A shallow drawer in a doll's desk needs its front, which shows and takes the pull of a 15 N tug on a central knob. The opening is 105 mm wide and 15 mm high. The drawer's side walls are 1.5 mm thick, with outer faces 104.4 mm apart; they and the 1.5 mm bottom panel between them, flush with their lower edges, begin 2 mm behind the front's face. The knob has a shank 2.5 mm in diameter and 2.8 mm long under a 4 mm shoulder. It lives in a heated room with damp summers. 300 a year.

The front is cherry, 104.4 x 14.4 mm, with 0.6 mm of play in the opening both ways. It is 3 mm thick, so the 2.8 mm shank is held over its whole length and stops 0.2 mm short of the inside.

A rebate 1 mm deep runs behind both ends and along the lower edge. The sides and bottom seat in it, so the box locates itself and the glue works in shear as well as on end grain. The rebate's shoulders alone give 2 x 12.9 + 101.4 = 127 mm², and 15 N loads them with 0.12 MPa.

The knob's hole is 2.4 mm, for a press fit with glue, and goes right through at the centre. The blank is sawn, then rebated and drilled on the router. The rebates are open at the outer edges, so the cutter runs out freely. The face is stained and varnished.

The model, in FreeCAD:

```python
"""Top drawer front."""

import FreeCAD as App
import Part
from FreeCAD import Vector

WIDTH = 116
STILE_W = 5.5
HOUSING = 1  # depth of every groove and rebate
TOP_TIER_H = 15
SIDE_PLAY, HEAD_PLAY = 0.6, 0.6  # of the drawers in their openings
OPENING_W = WIDTH - 2 * STILE_W
THIN_T = 1.5  # pigeonholes and drawer walls
FRONT_T = 3
BOTTOM_T = 1.5  # flush with the walls, so that the box is glued up flat on the bench
DRAWER_W = OPENING_W - SIDE_PLAY
TOP_DRAWER_H = TOP_TIER_H - HEAD_PLAY
BOX_W = DRAWER_W - 2 * THIN_T
BOX_Y = FRONT_T - HOUSING
KNOB_HOLE_D = 2.4


def board(width, depth, height):
    """A plain board, with its origin in the middle of its lower front edge."""
    return Part.makeBox(width, depth, height, Vector(-width / 2, 0, 0))


height = TOP_DRAWER_H

front = board(DRAWER_W, BOX_Y, height).fuse(
    board(BOX_W, HOUSING, height - BOTTOM_T).translated(Vector(0, BOX_Y, BOTTOM_T))
)
knob_hole = Part.makeCylinder(
    KNOB_HOLE_D / 2, FRONT_T + 2, Vector(0, -1, height / 2), Vector(0, 1, 0)
)

result = front.cut(knob_hole).removeSplitter()
Part.show(result)
```
